This is the vessel of a stovetop kettle: it holds at least 1.7 litres below its pouring port, passes at least 0.13 litres a second through that port, and stands flat on at least 120 mm of a gas, ceramic or induction hob. Measured from the centre of its base, the spout's mouth is centred 113 mm ahead and 115 mm up, its axis rises outward at 37° and its root is about 35 mm across; a lid ring with a collar of 107.8 mm drops in from above at a height of 122 mm and is folded under the edge over 2 mm; and two handle brackets with feet of 10 by 12 mm sit 70 mm ahead at 113 mm up, facing 42° forward of vertical, and 74 mm behind at 109 mm up, facing 46° back. Each bracket pulls with 50 N, the vessel may be 220 mm wide and weigh 0.7 kg, and 30,000 are needed a year.

Induction rules out aluminium and plain austenitic stainless, so I choose low-carbon steel, enamelled inside and out after the spout and brackets are welded on. A 0.8 mm wall gives about 0.57 kg.

The shape is round about one axis, so it can be deep drawn to a cup and then necked in by spinning. Its side is a single arc of 76 mm radius, 190 mm across at the widest, and it passes through both bracket points at the angles asked. Corners of 4 mm radius keep the enamel from thinning there and leave 136 mm flat on the hob.

The opening is 108.8 mm in bare steel. Enamel takes 0.3 mm, so the ring's collar drops in with 0.7 mm of play, and the flat rim is just wide enough for the 2 mm fold.

The port is 20 mm, smaller than the spout's root, and centred 5 mm below the spout's axis. Its lower edge is 79 mm up, which leaves about 1.9 litres.

The model, in FreeCAD:

```python
"""Body."""

import math

import FreeCAD as App
import Part
from FreeCAD import Vector

BODY_D, BODY_H = 190, 122
BELLY_R, BELLY_Z, CORNER_R = 76, 56.5, 4
BELLY_X = BODY_D / 2 - BELLY_R
WALL, OPENING_D = 0.8, 108.8  # enamelled, the opening clears the rim ring's collar by 0.7
PORT_D, PORT_X = 20, -5  # low in the spout's root: at 0.2 litres a second the spout runs half full
MOUTH, SPOUT_RISE = Vector(-113, 0, 115), 37
SPOUT_L = 48
SPOUT_AT = App.Placement(MOUTH, App.Rotation(Vector(0, 1, 0), SPOUT_RISE - 90))


def corner(z, inset):
    """The x of a corner's centre at height z, the middle of its arc, and the point where the corner meets the belly."""
    dz = z - BELLY_Z
    dx = math.sqrt((BELLY_R - CORNER_R) ** 2 - dz**2)
    k = (BELLY_R - inset) / (BELLY_R - CORNER_R)
    x, r = BELLY_X + dx, CORNER_R - inset
    a = (math.atan2(dz, dx) + math.copysign(math.pi / 2, dz)) / 2
    middle = Vector(x + r * math.cos(a), 0, z + r * math.sin(a))
    return x, middle, Vector(BELLY_X + k * dx, 0, BELLY_Z + k * dz)


def belly(inset=0):
    """The body's form, so far inside its outer skin."""
    bottom_x, bottom_middle, bottom_end = corner(CORNER_R, inset)
    top_x, top_middle, top_end = corner(BODY_H - CORNER_R, inset)
    axis_bottom, axis_top = Vector(0, 0, inset), Vector(0, 0, BODY_H - inset)
    bottom, top = Vector(bottom_x, 0, inset), Vector(top_x, 0, BODY_H - inset)
    edges = [
        Part.LineSegment(axis_bottom, bottom).toShape(),
        Part.Arc(bottom, bottom_middle, bottom_end).toShape(),
        Part.Arc(bottom_end, Vector(BODY_D / 2 - inset, 0, BELLY_Z), top_end).toShape(),
        Part.Arc(top_end, top_middle, top).toShape(),
        Part.LineSegment(top, axis_top).toShape(),
        Part.LineSegment(axis_top, axis_bottom).toShape(),
    ]
    return Part.Face(Part.Wire(edges)).revolve(Vector(0, 0, 0), Vector(0, 0, 1), 360)


opening = Part.makeCylinder(OPENING_D / 2, 2 * WALL, Vector(0, 0, BODY_H - 2 * WALL))
port = Part.makeCylinder(
    PORT_D / 2,
    SPOUT_L,
    SPOUT_AT.multVec(Vector(PORT_X, 0, 0)),
    SPOUT_AT.Rotation.multVec(Vector(0, 0, -1)),
)

body = belly().cut(belly(WALL)).cut(opening).cut(port)

result = body
Part.show(result)
```
